The rotor of a four-pole induction motor needs its conducting cage. The field turns at 360 rpm and the rotor should follow at about 320 while giving 9.5 N m.

The laminated core is the datum: 160 mm long, bore 34, ground to 83.3 mm outside after the cage is in. It has 28 closed slots, from radius 28 to 40.6, widening from 3 to 5 mm, and twisted 10 degrees from end to end. The cage must fill them and join the bars at both ends.

Beyond each end of the core there is 50 mm of free length. The stator's winding heads leave a clear bore of 85 mm there, and the shaft has a 39 mm shoulder at one end. The rotor is balanced when finished. 150 a year.

Twisted bars in closed slots can't be pushed in, so the cage is cast straight into the core, which stands on a mandrel in a metal mould. At 150 a year gravity filling is enough. A356 fills the narrow slots well. It conducts only about two thirds as well as pure aluminium, and I accept the extra slip.

Each bar has 12.6 x 4 = 50 mm2. With 28 bars and four poles an end ring carries about 2.25 times a bar's current. The rings run from radius 26 to 41 and are 12 mm high, some 174 mm2, so they are less heavily loaded than the bars.

The outer radius of 41 stays below the ground core and 1.5 mm clear of the winding heads; the inner one clears the shaft's shoulder. Both sides of each ring taper by 0.5 mm to leave the mould. The rings also give metal to remove for balancing.

CAD program (FreeCAD, mm):

```python
"""Rotor cage."""

import FreeCAD as App
import Part
from FreeCAD import Vector

STACK = 160
SLOTS = 36
BARS, BAR, SKEW = 28, [(28, 1.5), (40.6, 2.5)], 360 / SLOTS
RING_IN, RING_OUT, RING_H, RING_DRAFT = 26, 41, 12, 0.5

ORIGIN, AXIS = Vector(0, 0, 0), Vector(0, 0, 1)
SECTIONS = 9  # cross-sections that carry the skew along a bar


def cage_bars():
    """The rotor's bars, skewed by one stator slot."""
    (r0, w0), (r1, w1) = BAR
    slot = Part.makePolygon([
        Vector(r0, -w0, 0), Vector(r1, -w1, 0), Vector(r1, w1, 0), Vector(r0, w0, 0), Vector(r0, -w0, 0),
    ])
    sections = []
    for i in range(SECTIONS):
        t = i / (SECTIONS - 1)
        sections.append(slot.rotated(ORIGIN, AXIS, SKEW * t).translated(Vector(0, 0, STACK * t)))
    bar = Part.makeLoft(sections, True, False)
    return [bar.rotated(ORIGIN, AXIS, 360 / BARS * i) for i in range(BARS)]


def end_rings():
    profile = Part.makePolygon([
        Vector(RING_IN, 0, 0),
        Vector(RING_IN + RING_DRAFT, 0, -RING_H),
        Vector(RING_OUT - RING_DRAFT, 0, -RING_H),
        Vector(RING_OUT, 0, 0),
        Vector(RING_IN, 0, 0),
    ])
    ring = Part.Face(profile).revolve(ORIGIN, AXIS, 360)
    return [ring, ring.mirror(Vector(0, 0, STACK / 2), AXIS)]


bottom, top = end_rings()
result = bottom.multiFuse([top] + cage_bars())
Part.show(result)
```
